Fingers and spatter must be kept out of an open gear on a positioner's beam, and this wall closes its left half. From the gear's axis and the beam's top face, with y to the rear, the gear is 140 mm across and its teeth stand 9 to 27 mm high; a lid lies at 30 mm and a tray's top at 1.5 mm. In front, the side of a gearbox bracket at x = -50 has M4 threads at y = -141 and -88, 21 mm high; behind y = -78 the bracket is cut away down to a shelf 8 mm below the beam's top. The matching right-hand wall ends at the middle behind the gear. Ten a year.

This wall starts flat on the bracket and then has to go round a quarter and more of the gear. I cut one strip of 1.5 mm DC01 and give it four bends of 45 degrees. The first turns outward from the bracket and the other three follow the gear, with at least 5 mm to the teeth. Straight runs between bends suit an ordinary press brake, where a rolled curve would need another machine.

The top edge is level at 30 mm, where the lid is welded on. The lower edge steps with what lies below it. Along the bracket the strip is only 18 mm high, enough for two 4.5 mm screw holes. Where the bracket is cut away it reaches down to the shelf, and round the gear it stops 0.5 mm above the tray, so the guard lifts off without the tray.

At the back it ends 0.25 mm short of the middle.

The part in CadQuery (millimetres):

```python
"""Left gear guard."""

import cadquery as cq

SKIM = 1  # milled off a plate's seat after welding
SHEET_T, SHEET_R = 1.5, 1.5  # covers and cabinet; inside radius of their bends
BREAK = 0.3  # on cut edges; plates and covers too large for the tumbler are dressed to it by hand
CLEAR = {3: 3.4, 4: 4.5, 5: 5.5, 6: 6.6, 8: 9, 10: 11, 12: 13.5, 16: 17.5}
BEAM = 110
SHELF_W = 100
SHELF_FRONT = -165
SHELF_TOP = 46
BRACKET_HEEL = -78
GEAR_GUARD_Z, GEAR_GUARD_H, GEAR_GUARD_SCREW_Y = 76, 18, (-141, -88)
GEAR_GUARD_R, GEAR_GUARD_CORNER, GEAR_GUARD_KNEE = 78, 32, (-57, -30)


def brick(x0, x1, y0, y1, z0, z1):
    return cq.Workplane(origin=(x0, y0, z0)).box(x1 - x0, y1 - y0, z1 - z0, centered=False)


def break_cut_edges(sheet, t, edge):
    """Chamfers both sides of the cut rims of a sheet of thickness t."""
    rims = sheet.faces().filter(lambda f: any(abs(e.Length() - t) < 0.01 for e in f.Edges()))
    return rims.edges().filter(lambda e: abs(e.Length() - t) > 0.01).chamfer(edge)


def sides(middle, t=SHEET_T):
    """Corners of the left and right side of bent sheet, along the corners of its middle line."""
    points = [cq.Vector(*p) for p in middle]
    ways = [(b - a).normalized() for a, b in zip(points, points[1:])]
    normals = [cq.Vector(-w.y, w.x) for w in ways]
    offsets = [(a + b) * (t / 2 / (1 + a.dot(b))) for a, b in zip(normals[:1] + normals, normals + normals[-1:])]
    return [p + o for p, o in zip(points, offsets)], [p - o for p, o in zip(points, offsets)]


def upright_at(corners):
    """Picks the upright edges that stand on the given corners."""
    return lambda e: any(abs(e.Center().x - c.x) < 0.01 and abs(e.Center().y - c.y) < 0.01 for c in corners)


GEAR_GUARD_PLAN = [(SHELF_W / 2 + SHEET_T / 2, GEAR_GUARD_KNEE[0]), (GEAR_GUARD_R, GEAR_GUARD_KNEE[1]), (GEAR_GUARD_R, GEAR_GUARD_CORNER), (GEAR_GUARD_CORNER, GEAR_GUARD_R)]


def make_gear_guard():
    """The right half; z counts from its screws. Behind the bracket's heel it reaches down to the shelf, and round the gear to the tray."""
    x, top = SHELF_W / 2 + SHEET_T / 2, GEAR_GUARD_H / 2
    shelf, tray = SHELF_TOP + SKIM - GEAR_GUARD_Z, BEAM / 2 + SHEET_T + 0.5 - GEAR_GUARD_Z

    # the knee bends to the right, the other corners to the left
    left, right = sides([(x, SHELF_FRONT + 4), *GEAR_GUARD_PLAN, (0.25, GEAR_GUARD_R)])
    inside = [right[1], *left[2:-1]]
    outside = [left[1], *right[2:-1]]
    guard = (
        cq.Workplane("XY", origin=(0, 0, shelf))
        .polyline(right + left[::-1])
        .close()
        .extrude(top - shelf)
        .edges("|Z")
        .filter(upright_at(inside))
        .fillet(SHEET_R)
        .edges("|Z")
        .filter(upright_at(outside))
        .fillet(SHEET_R + SHEET_T)
    )

    guard = guard.cut(brick(0, SHELF_W, SHELF_FRONT, BRACKET_HEEL - 2, shelf, -top))
    guard = guard.cut(brick(0, SHELF_W, GEAR_GUARD_KNEE[0] - 1.5, SHELF_W, shelf, tray))
    guard = break_cut_edges(guard, SHEET_T, BREAK)

    screws = (
        cq.Workplane("YZ")
        .pushPoints([(y, 0) for y in GEAR_GUARD_SCREW_Y])
        .circle(CLEAR[4] / 2)
        .extrude(SHELF_W)
    )
    return guard.cut(screws)


result = make_gear_guard().mirror("YZ")
```
